A lift-out cup, with a design load of 0.6 kg, holds late ingredients over a cooking pot. Design the leaf that closes its open bottom and swings down 70° to let them fall.

- Datum: the hinge axis, 5.2 mm below the cup's lower edge, and the cup's centre line square to it.
- Cup: 60 mm wide outside, 1.5 mm wall, reaching from 6.5 to 86.5 mm from the axis.
- Hinge arm: 25 mm wide on the centre line, fixed under the leaf up to 20 mm from the axis; it closes with 0.5 N m.
- An opening lever, 3 mm thick, stands on the leaf beside the cup, 45.2 to 48.2 mm from the centre line and 8 to 26 mm from the axis.
- Room: 86.8 mm from the axis; 50.5 mm to the lever's side and 30.2 mm to the other.
- Food contact, steam, dishwashing. 300 a year.

One flat leaf can be both the cup's floor and the lever's seat. It is cut by laser from 1.9 mm stainless 304, 78.5 × 81 mm, with 3 mm corners and no fold to trap food.

It runs from 5 to 86 mm from the axis, so it covers the inside of the cup, which ends at 85 mm, and clears the end of the room by 0.8 mm when shut. As it opens, its upper edge, 5.2 mm above the axis, swings out to √(86² + 5.2²) = 86.2 mm and still clears by 0.6 mm. On the plain side it stops flush with the cup at 30 mm. On the other it reaches 48.5 mm, just past the lever, which can be welded down beside the cup.

Weight matters because only the spring holds the leaf shut. The food asks 0.6 × 9.81 × 0.0465 = 0.27 N m and the 95 g leaf adds 0.04. The spring's 0.5 N m leaves a factor of 1.6.

The part in build123d (millimetres):

```python
"""Tray flap. x runs along the hinge from the cup's centre line, with the lever on the -x side; y runs from the hinge axis to the free end; z = 0 is the upper face, 5.2 mm above the axis."""

from build123d import *

SHEET = 1.9
BRACKET = 3.04
FLAP_EDGE = 5
LUG_GAP = 5.7
CUP_X = (-47.5, 12.5)
CUP_Y = (-237.5, -157.5)
TRAY_FLAP_AXIS = -151
TRAY_PUSH_X = 22
DOWN = (0, 0, -1)


def mid(pair):
    return (pair[0] + pair[1]) / 2


def span(pair):
    return pair[1] - pair[0]


def flat(points, t, rounds=()):
    """A flat blank under z = 0; rounds lists (corner, radius)."""
    with BuildSketch() as blank:
        Polygon(*points, align=None)
        for corner, radius in rounds:
            fillet(blank.vertices().sort_by_distance((*points[corner], 0))[0], radius)
    extrude(blank.sketch, amount=t, dir=DOWN)


x = (mid(CUP_X) - TRAY_PUSH_X - LUG_GAP - BRACKET - 0.3, span(CUP_X) / 2)
length = TRAY_FLAP_AXIS - CUP_Y[0] - 0.5

with BuildPart() as leaf:
    flat([(x[0], FLAP_EDGE), (x[1], FLAP_EDGE), (x[1], length), (x[0], length)], SHEET, [(i, 3) for i in range(4)])

result = leaf.part
```
